A rotary lip seal keeps wash water out of a robot's arm drive. Its lip needs a track that turns with the arm and can be replaced alone. The track sits between gearbox and arm hub.

Distances run outward from the gearbox's output face:
- Output flange: 63 mm across, with a 31.5 mm centring recess 5 mm deep. Seven M6 threads lie on a 50 mm circle at 45° steps; a 6 mm dowel fills the eighth place and reaches on into the hub.
- Hub face at 21 mm, with a 31.5 mm centring spigot 3 mm long. A 66 x 2 mm O-ring lies in a rebate 1.6 mm deep round the face's rim, and seals against the part's end.
- Seal for a 70 mm shaft. Its lip touches between 17.3 and 18.5 mm, and it is pushed on from the hub's side.
- The fixed bore around the part is 72 mm.
- Torque to 250 Nm, speed to 580°/s, caustic foam and hot jets.
- 150 pieces a year.

Everything here is round about one axis, so the ring is turned from 316, with track and pilot in one chucking to run true together. The track is then hard chromed, only where the lip runs, and plunge ground after plating, which leaves 25 µm of chrome.

- The body is 70 mm across and 21 mm long, filling the space between flange and hub. A 3 mm spigot enters the flange, and a 4 mm recess takes the hub's spigot with 1 mm to spare, so the flat faces meet first.
- The outer end has a 15° lead-in, 1.5 mm long, to open the lip. It starts at 19.5 mm, so the lip at 18.5 mm stays 1 mm clear of it. It leaves the end face 69.2 mm across, enough for the hub's O-ring, whose cord is centred on 68 mm; that face must be smooth and free of scratches.
- Seven 6.6 mm holes pass the screws, whose clamping carries the torque through the ring.
- The dowel's hole is 6.2 mm. The dowel must locate hub to flange, and a tight hole here would fight it.
- A 25 mm bore lightens the middle.

The part in CadQuery (millimetres):

```python
"""Seal ring. The lip seal's track, hard chromed. z points outward; the gearbox's output face is at z = -7, the hub's face at z = 14."""

import math
import cadquery as cq

SEAL_SHAFT = 70
SEAL_RING_BORE, SEAL_LEAD, SEAL_LEAD_ANGLE = 25, 1.5, 15
OUTPUT_Z = -7
OUTPUT_CIRCLE = 50
OUTPUT_PILOT = 31.5
OUTPUT_ANGLES = [45 * k for k in range(1, 8)]  # the eighth place has the dowel
PILOT_H = 3
HUB_SCREW_CLEAR = 6.6
DOWEL_CLEAR = 6.2  # the dowel clocks the hub to the output flange, and only passes through the seal ring
HUB_Z = 14
FIT = 0.02
LEAD_IN = 0.5


def polar(radius, angle):
    return (radius * math.cos(math.radians(angle)), radius * math.sin(math.radians(angle)))


OUTPUT_HOLES = [polar(OUTPUT_CIRCLE / 2, angle) for angle in OUTPUT_ANGLES]
DOWEL_AT = (OUTPUT_CIRCLE / 2, 0)

pilot, track, floor = (OUTPUT_PILOT - FIT) / 2, SEAL_SHAFT / 2, HUB_Z - PILOT_H - 1

result = (
    cq.Workplane("XZ")
    .polyline([
        (SEAL_RING_BORE / 2, OUTPUT_Z - PILOT_H),
        (pilot - LEAD_IN, OUTPUT_Z - PILOT_H),
        (pilot, OUTPUT_Z - PILOT_H + LEAD_IN),
        (pilot, OUTPUT_Z),
        (track - LEAD_IN, OUTPUT_Z),
        (track, OUTPUT_Z + LEAD_IN),
        (track, HUB_Z - SEAL_LEAD),
        (track - SEAL_LEAD * math.tan(math.radians(SEAL_LEAD_ANGLE)), HUB_Z),
        (OUTPUT_PILOT / 2 + LEAD_IN, HUB_Z),
        (OUTPUT_PILOT / 2, HUB_Z - LEAD_IN),
        (OUTPUT_PILOT / 2, floor),
        (SEAL_RING_BORE / 2, floor),
    ])
    .close()
    .revolve(360, (0, 0), (0, 1))
    .copyWorkplane(cq.Workplane("XY", origin=(0, 0, HUB_Z)))
    .pushPoints(OUTPUT_HOLES)
    .circle(HUB_SCREW_CLEAR / 2)
    .cutBlind(OUTPUT_Z - HUB_Z)
    .copyWorkplane(cq.Workplane("XY", origin=(0, 0, HUB_Z)))
    .pushPoints([DOWEL_AT])
    .circle(DOWEL_CLEAR / 2)
    .cutBlind(OUTPUT_Z - HUB_Z)
)
```
